At low speed a turning cassette is upside down once a revolution. Two of these bars, 300 a year, keep the wafers in it.

- Each runs parallel to the spin axis, 100 from it, at up to 2,000 rpm.
- Rear end: a bore of 9.5 through an 8 mm stainless plate, flush with the plate's back. It is fixed there for good and sealed against water.
- A PTFE sleeve, 12.7 outside, 9.3 bore and 202 long, is pushed on; the wafers touch only this.
- Front end: a tab holds the sleeve in a 12.7 hole, centred 200 ahead of the plate's front. The bar may reach 205 ahead of it.
- Deionised water and nitrogen, up to 90 °C.

The bar's own weight is its load. At 2,000 rpm steel of this size pulls outward with 2.5 N/mm and the sleeve adds 0.55. Held rigidly at the back and steadied 200 mm ahead, it bends with 3.05 x 200² / 8 = 15 N m at the plate.

On 9.53 mm that is 180 MPa. Ordinary 316L yields at about 170 when it is 90 °C warm, and would stay bent. So I take 316LN, which yields at 280 cold and at about 215 at 90 °C, 1.2 times the stress, and resists the water equally well.

The shape is a plain bar, 213 long: 8 in the plate and 205 ahead of it. It is 9.53 over its whole length, 0.03 more than the plate's bore. The press fit takes the bending, and the weld behind only has to seal. One diameter also means no shoulder or notch where the stress is highest. The sleeve is stretched by 0.23 and so stays put.

Bright bar is faced, chamfered 0.5 at both ends to start the press fit and the sleeve, and ground.

CAD program (OpenSCAD, mm):

```openscad
// Retaining rod. z = 0 at its rear end, flush with the plate's back; the plate's front is at z = 8.

$fn = 96;

ROTOR_T = 8;
ROTOR_FRONT = -85;
ROTOR_FLOOR = -290;
ROD_D = 9.5;
ROD_LONG = ROTOR_FRONT - ROTOR_FLOOR + ROTOR_T;
TIGHT = 0.03;
CHAMFER = 0.5;

module barrel(d, length, chamfer) {
    r = d / 2;
    rotate_extrude()
        polygon([
            [0, 0],
            [r - chamfer, 0],
            [r, chamfer],
            [r, length - chamfer],
            [r - chamfer, length],
            [0, length]
        ]);
}

d = ROD_D + TIGHT;
length = ROD_LONG;

barrel(d, length, CHAMFER);
```
